- One rod that both guides a gripper jaw and drives a pinion, so that two jaws move together. Stroke 12.7 mm.
- Pinion: module 0.8, 28 teeth, 20 degrees, 6 wide. Its axis crosses 14.5 mm from the rod's axis. Measured from the rod's jaw end, it stands at 44.5 shut and 57.2 open.
- Bushes 8 H7 x 12 begin at 11.5 and 65.5 shut, 24.2 and 78.2 open; a wiper lip follows 2.7 past the farther one. Teeth must never enter a bush.
- Jaw seat: 7.97 across, 6 deep, with a flat 3.43 from the axis, turned 135 degrees from the pinion's side. An M4 screw enters 7.3.
- The rod may reach 96 at most.
- 93 N at the teeth, 8.4 N m of bending.
- Oil mist; 1,000 a year.

The pinion's pitch radius is 11.2 mm, so the rack's pitch line lies 3.3 mm from the rod's axis. The teeth can be cut straight into an 8 mm rod, with the round surface as their tips. Ten gaps, from 39.5 to 62.1 mm, leave two gaps beyond the pinion's centre at each end of the stroke. They stop more than 2 mm short of either bush.

Stainless 420 resists the mist and can be hardened. I turn, flat and tooth it in tempered bar, then induction-harden it short of the M4 thread and grind it. The running part is 7.95 mm, with 0.05 mm of play in the bushes; the seated end is 8 mm, for a 0.03 mm press. The flat at 135 degrees turns the teeth to the pinion without any setting.

At 94 mm the rod still fills the far wiper when open, and stays inside the 96 mm limit.

CAD program (OpenSCAD, mm):

```openscad
// Rack rod.

$fn = 96;
eps = 0.01;

BODY_LENGTH = 72;
JAW_THICK = 13;
JAW_GAP = 2.5;
LEAD_IN = 0.3;
SMALL_LEAD_IN = 0.2;
END = BODY_LENGTH / 2;
JAW_FACE = END + JAW_GAP + JAW_THICK;
M4 = [4, 0.7, 3.3];
DRILL_POINT = 118;
TAP_RUN_OUT = 1.5;  // pitches of drilled hole under a thread
GUIDE_Z = 14.5;
ROD_D = 8;
ROD_PLAY = 0.05;  // of the finished rod in its sized bush
ROD_SET_BACK = 2;  // of the free end, behind the other jaw's face
ROD_CHAMFER = 0.5;  // at the free end; the jaw's end has a smaller one, and keeps its bearing face
ROD_TAP_DEPTH = 8.5;
// the flat turns the rack to the pinion
ROD_FLAT = 3.4;
ROD_FLAT_LENGTH = 6.5;
ROD_FLAT_BLEND = 2;
FLAT_ANGLE = 135;  // from the teeth: toward the jaw's corner, to match the flat in its seat
RACK_ROD_D = ROD_D - ROD_PLAY;
SEAT_DEPTH = 6;
ROD_START = END + JAW_GAP + SEAT_DEPTH;
ROD_LENGTH = ROD_START + JAW_FACE - ROD_SET_BACK;
MODULE = 0.8;
TEETH = 28;
PRESSURE_ANGLE = 20;
BACKLASH = 0.04;
RACK_GAPS = 10;
RACK_GAPS_BEHIND = 2;
PITCH_R = MODULE * TEETH / 2;
TOOTH_PITCH = PI * MODULE;
RACK_LINE = GUIDE_Z - PITCH_R;  // from the rod's axis
RACK_FIRST = ROD_START - RACK_GAPS_BEHIND * TOOTH_PITCH;

function point_length(d) = d / 2 / tan(DRILL_POINT / 2);

function drilled_depth(thread, depth) = depth + TAP_RUN_OUT * thread[1];

// A tapped hole up from z = 0, with a 45 degree mouth and a drill point.
module tapped(thread, depth, mouth = LEAD_IN) {
    r = thread[0] / 2;
    drill_r = thread[2] / 2;
    drilled = drilled_depth(thread, depth);
    rotate_extrude()
        polygon([
            [0, -eps],
            [r + mouth + eps, -eps],
            [r, mouth],
            [r, depth],
            [drill_r, depth],
            [drill_r, drilled],
            [0, drilled + point_length(thread[2])]
        ]);
}

// A circle with a flat toward +X, and blended corners.
module flatted_round(d, flat, corner) {
    offset(r = corner)
        offset(delta = -corner)
            difference() {
                circle(d = d);
                translate([flat, -d / 2])
                    square(d);
            }
}

// The end that is pressed into the jaw lies at z = 0; the rest runs in the bushes, at the diameter d.
module rod_blank(d) {
    difference() {
        union() {
            rotate_extrude()
                polygon([
                    [0, ROD_FLAT_LENGTH],
                    [d / 2, ROD_FLAT_LENGTH],
                    [d / 2, ROD_LENGTH - ROD_CHAMFER],
                    [d / 2 - ROD_CHAMFER, ROD_LENGTH],
                    [0, ROD_LENGTH]
                ]);
            // The flatted end, with its lead-in cut by a 45 degree cone
            intersection() {
                linear_extrude(height = ROD_FLAT_LENGTH)
                    rotate(FLAT_ANGLE)
                        flatted_round(ROD_D, ROD_FLAT, ROD_FLAT_BLEND);
                cylinder(h = ROD_D, r1 = ROD_D / 2 - LEAD_IN, r2 = ROD_D / 2 - LEAD_IN + ROD_D);
            }
        }
        tapped(M4, ROD_TAP_DEPTH, mouth = SMALL_LEAD_IN);
    }
}

// A guide rod with teeth toward +X
slope = tan(PRESSURE_ANGLE);
half = (TOOTH_PITCH / 2 + BACKLASH) / 2;
root = -1.25 * MODULE;
tip = MODULE;

difference() {
    rod_blank(RACK_ROD_D);
    for (k = [0 : RACK_GAPS - 1])
        translate([RACK_LINE, 0, RACK_FIRST + k * TOOTH_PITCH])
            rotate([90, 0, 0])
                linear_extrude(height = 2 * ROD_D, center = true)
                    polygon([
                        [root, -half - root * slope],
                        [tip, -half - tip * slope],
                        [tip, half + tip * slope],
                        [root, half + root * slope]
                    ]);
}
```
